- Needed: 30 a year, for a wheeled robot in dusty warehouses.
- The plate closes the outboard side of a belt-driven rocker and carries the axle's second bearing. Another bearing, inboard, already fixes the axle endways.
- Datum: the axle's centre; x to the rear, y up; depth outward from the inboard plate.
- This plate's inner face stands at depth 31, on two posts with 12 mm spigots, 4 mm long, and M6 threads, at x −38, y −17 and x 154, y 25. The wheel, 150 mm across, runs at depth 44.5; its side is hollowed 13 mm deep from 18 to 55 mm off the axle, which leaves room for the front post's screw head.
- Bearing: 32 mm outside, 9 wide, already on the axle when this plate goes on; 260 N upward, 780 N in a knock, and 300 N from the belt.
- Pivot: 14 mm bush at x 60, y −25.
- Behind the plate a belt runs to a motor at x 66, y 91. The motor's four M5 screws, on a 70 mm circle in line with the belt, and a cam screw at x 40, y 50 must be reachable for tensioning. Fingers must stay out.

Since the other bearing fixes the axle, this one has to float. Its seat is 32.02 mm, an easy fit that slides over the bearing, and 9.5 mm deep for a 9 mm ring. Two tight seats would load the bearings against each other.

The plate is 11.5 mm thick, which leaves a 2 mm lip outside the bearing and 2 mm to the tyre. Pressure in the seat is at most (780 + 300) / (32 × 9) = 3.8 MPa, so 6061 aluminium is enough. The blank is laser cut from 12 mm plate, faced to 11.5 mm, then bored in one set-up so that bearing, bush and post holes line up with the other plate.

The outline reaches up round the motor's pulley, so the plate is also the belt's guard. Five 8 mm holes lie over the motor and cam screws. They pass a hexagon key but not a finger. The wheel covers the cam's screw, so it comes off for tensioning, but the plate stays on.

The part in build123d (millimetres):

```python
"""Right outer rocker.

The origin is the axle's centre on the outboard face; x runs to the rear, y up and z inboard, so the inner face is at z 11.5.
The y and z in the tables and helpers are the robot's: y to the rear of the axle, z up from the floor.
"""

from build123d import *

DOWN = (Align.CENTER, Align.CENTER, Align.MAX)
CLEAR = {3: 3.4, 4: 4.5, 5: 5.5, 6: 6.6, 8: 9, 10: 11}  # clearance holes, ISO 273 medium
WHEEL_D = 150
AXLE_Z = WHEEL_D / 2
BEARING_D, BEARING_W, BEARING_SHOULDER = 32, 9, 27  # 6002
BEARING_SEAT, FLOATING_SEAT, BEARING_FLOAT = BEARING_D - 0.02, BEARING_D + 0.02, 0.5  # N7 in an inner plate; G7 and deeper in an outer one
ROCKER_T = 11.5
PIVOT = (60, 50)
BUSH_D = 14
STOP_PIN = (-36, 92)
ROCKER_POSTS = [(-38, 58), (154, 100)]
SPIGOT_D = 12
SPIGOT_L = 4
CASTOR_H = 61
CASTOR_BLOCK = (47, 26)
CASTOR_SCREW_Y = (151, 165)
BELT_PITCH = 5
BELT_TEETH = 75
PULLEY_TEETH = 30
BELT_SPAN = (BELT_TEETH - PULLEY_TEETH) * BELT_PITCH / 2
BELT_RISE = {1: 18, -1: 54}  # degrees; both drives lie behind the axle, the right one over the left
GEAR_PILOT = 40
GEAR_PCD = 70
GEAR_FLANGE_D = 80
TENSION, KEY_WAY = 2, 8  # the gearbox slides so far each way; holes for a hexagon key
CAM_D = 16
CAM_THROW = 3


def drill(places, d, depth, above=0):
    """Plain holes, down each place's z."""
    with Locations(*[p * Pos(0, 0, above) for p in places]):
        Cylinder(d / 2, depth + above, align=DOWN, mode=Mode.SUBTRACT)


def on_belt(side, along, across=0):
    """y and z of a point so far from the axle toward the motor, and beside that line."""
    point = Vector(along, side * across).rotate(Axis.Z, BELT_RISE[side])
    return point.X, AXLE_Z + point.Y


CAM_PIN = (BELT_SPAN - (GEAR_FLANGE_D + CAM_D) / 2, CAM_THROW)  # along the belt, and beside it


def castor_screws():
    return [(y, CASTOR_H + CASTOR_BLOCK[1] / 2) for y in CASTOR_SCREW_Y]


def round_motor(side, r):
    """y and z of four points so far from a gearbox's axis, in line with its screws."""
    return [on_belt(side, BELT_SPAN + along * r, side * across * r) for along, across in ((1, 0), (0, 1), (-1, 0), (0, -1))]


def rocker_outline(side, inner):
    """y and z of a plate's corners; an inner one reaches back to the castor's block."""
    arm = [(128, CASTOR_H), (174, CASTOR_H)] * inner
    return [(-52, 42), (76, 34), *arm, (172, 90), (166, 112), *round_motor(side, GEAR_PCD / 2 + 17)[:2], (-52, 98)]


hand = 1
side = -1
inner = False

at = lambda y, z: (hand * y, z - AXLE_Z)
top = lambda points: [Pos(*at(*p), ROCKER_T) for p in points]
gear_screws = round_motor(side, GEAR_PCD / 2)
with BuildPart() as plate:
    with BuildSketch() as outline:
        Polygon(*[at(*p) for p in rocker_outline(side, inner)][::hand], align=None)
        fillet(outline.vertices(), 8)
        if inner:  # slots, to tension the belt
            for points, wide in (([on_belt(side, BELT_SPAN)], GEAR_PILOT + 0.2), (gear_screws, CLEAR[5])):
                with Locations(*[at(*p) for p in points]):
                    SlotCenterToCenter(2 * TENSION, wide, rotation=hand * BELT_RISE[side], mode=Mode.SUBTRACT)
    extrude(amount=ROCKER_T)
    drill(top([(0, AXLE_Z)]), *((BEARING_SEAT, BEARING_W) if inner else (FLOATING_SEAT, BEARING_W + BEARING_FLOAT)))
    drill(top([(0, AXLE_Z)]), BEARING_SHOULDER, ROCKER_T)
    drill(top([PIVOT]), BUSH_D, ROCKER_T)
    drill(top(ROCKER_POSTS), SPIGOT_D, SPIGOT_L + 0.5)
    chamfer([e for e in plate.edges().group_by(Axis.Z)[-1].filter_by(GeomType.CIRCLE) if e.is_closed], 0.5)
    drill(top(ROCKER_POSTS), CLEAR[6], ROCKER_T)
    if inner:
        drill(top(castor_screws()), CLEAR[6], ROCKER_T)
        drill(top([on_belt(side, *CAM_PIN)]), CLEAR[5], ROCKER_T)
        drill(top([STOP_PIN]), 6, ROCKER_T)
    else:  # a key reaches the screws of gearbox and cam, and a finger doesn't
        drill(top([*gear_screws, on_belt(side, *CAM_PIN)]), KEY_WAY, ROCKER_T)

result = plate.part
```
